A thumb lever on the left flank of a drone's battery pack locks it to the aircraft. Measure from the lever's 2 mm cross pin, forward and up, and outward from the flank. The aircraft's keeper has a rear face curved at 21.9 mm radius about the pin. Its lower edge is 6.8 mm up, and it covers the first 3.1 mm from the flank. It pushes back on the lever with 22 N. The pin sits in a fork slot 4.6 mm wide, starting at the flank, with 3.3 mm clear above and behind the pin. The case's front wall there stands 7 mm forward. Below, a ledge 9.2 mm down runs from 7 to 23 mm forward. A 3.6 mm spring stands in it, 15 mm forward and 4 mm out, from 10.7 mm down. It is 12.5 mm long at rest and pushes with 1.7 to 3.2 N. The thumb must reach the lever beside the keeper. Outdoors; 150 a year.

The tooth's face follows the keeper's arc about the pin. The 22 N push then runs straight through the pin and can't turn the lever open. The tooth overlaps the keeper by 4.2 mm in height. Pressing the lever 15 degrees, until its underside lies flat on the ledge, drops the tooth 0.8 mm clear. Behind its flat tip the tooth slopes down, so the keeper rides over it as the pack goes in.

The tooth takes the inner 3.4 mm of the width. The thumb pad stands outboard of it, beside the keeper, with a scooped top. Against the spring alone the thumb needs under 3 N.

A tongue 4 mm thick reaches into the fork, with a 2.4 mm eye for the pin. The eye bears on the pin over 2 x 4 mm, with 2.8 MPa. The spring's pocket is 4.2 mm wide and flared for the swing. It is solid ASA, printed on its inner side, so that this load runs along the layers.

The model, in build123d:

```python
"""Latch, in the aircraft's coordinates: x points outward, y aft and z up. The pin's axis is at y = 95, z = -13.8, and the pack's flank at x = 23.6."""

import math
from build123d import *

SUB = Mode.SUBTRACT
DOWN = (0, 0, -1)
AFT = (0, 1, 0)
PLAY = 0.3                                  # between prints that slide
LOBE_X = 11.1
LOBE_R = 12.5
COLLAR_Y = 88
LUG_X, LUG_TOP, LEDGE_Z, LEDGE_Y = (LOBE_X + LOBE_R, 31.4), -9, (-28, -23), 72
LATCH_PIVOT = (95, -13.8)
LATCH_SWING = 15
LATCH_EYE = 2.4
CATCH, LATCH_TOP, LATCH_FLAT, LATCH_PAD = (75, -5), -2.8, 1, (27.3, 84)         # the middle of the tooth's face; the thumb pad's inner side and rear edge
CATCH_R = math.dist(CATCH, LATCH_PIVOT)
THUMB_SCOOP = ((30.2, 77.5, -0.8), 3.5)
LATCH_TONGUE, LATCH_EYE_R = 4, 3
SPRING_SEAT, SPRING_POCKET = (27.6, 80, LEDGE_Z[1] - 1.5), 4.2
SPRING_FITTED = 12.5


def across(y):
    """The cross section at y: sketch x is x, sketch y is z, and the normal points forward."""
    return Plane.XZ.offset(-y)


def outline(plane, points, radius=0):
    with BuildSketch(plane) as sketch:
        Polygon(*points, align=None)
        if radius:
            fillet(sketch.vertices(), radius)
    return sketch.sketch


def on_catch(z):
    """A point of the tooth's face, which is an arc about the pivot: a pull on the pack doesn't turn the latch."""
    return LATCH_PIVOT[0] - math.sqrt(CATCH_R ** 2 - (z - LATCH_PIVOT[1]) ** 2), z


def released(y, z):
    """Where a point of the pressed latch lies at rest."""
    arm = Vector(0, y - LATCH_PIVOT[0], z - LATCH_PIVOT[1]).rotate(Axis.X, -LATCH_SWING)
    return LATCH_PIVOT[0] + arm.Y, LATCH_PIVOT[1] + arm.Z


x0, x1, y1 = LUG_X[0] + PLAY, LUG_X[1], COLLAR_Y - 0.2
(y, z), r, (pad_x, pad_y) = LATCH_PIVOT, LATCH_EYE_R, LATCH_PAD
tip, chin = on_catch(LATCH_TOP), on_catch(LUG_TOP)
with BuildPart() as part:
    # its underside lands flat on the ledge
    with BuildSketch(Plane.YZ.offset(x0)) as flank:
        with BuildLine():
            Polyline(chin, released(LEDGE_Y + 3, LEDGE_Z[1]), released(y1 - 0.1, LEDGE_Z[1]), (y1 - 0.4, z), (y1, LUG_TOP), (pad_y, LATCH_TOP), tip)
            ThreePointArc(tip, CATCH, chin)
        make_face()
        fillet(flank.vertices().sort_by(Axis.Y)[:2], 0.8)
    extrude(amount=x1 - x0, dir=(1, 0, 0))
    # the tooth's ramp, which the keeper rides over; the thumb pad with its scoop stands outboard of the keeper
    with Locations(THUMB_SCOOP[0]):
        Sphere(THUMB_SCOOP[1], mode=SUB)
    extrude(outline(Plane.YZ.offset(x0), [(tip[0] + LATCH_FLAT, LATCH_TOP), (y1, LUG_TOP), (y1, LATCH_TOP)]), pad_x - x0, dir=(1, 0, 0), mode=SUB)
    extrude(outline(across(LEDGE_Y), [(x1 - 1.2, LATCH_TOP), (x1, LATCH_TOP - 1.2), (x1, LATCH_TOP)]), y1 - LEDGE_Y, dir=AFT, mode=SUB)
    extrude(outline(Plane.XY, [(x1 - 3, LEDGE_Y), (x1, LEDGE_Y + 4), (x1, LEDGE_Y)]), 25, dir=DOWN, mode=SUB)
    # tongue with its eye, and the spring's pocket, flared for the swing
    with BuildSketch(Plane.YZ.offset(x0)):
        Polygon((y1 - 3, z - r), (y, z - r), (y, z + r), (COLLAR_Y + 1, z + r + PLAY), (y1 - 3, z + r + PLAY), align=None)
        with Locations(LATCH_PIVOT):
            Circle(r)
            Circle(LATCH_EYE / 2, mode=SUB)
    extrude(amount=LATCH_TONGUE)
    with Locations(*[Location((*SPRING_SEAT[:2], SPRING_SEAT[2] + SPRING_FITTED), (lean, 0, 0)) for lean in (0, -LATCH_SWING)]):
        Cylinder(SPRING_POCKET / 2, SPRING_FITTED, align=(Align.CENTER, Align.CENTER, Align.MAX), mode=SUB)

result = part.part
```
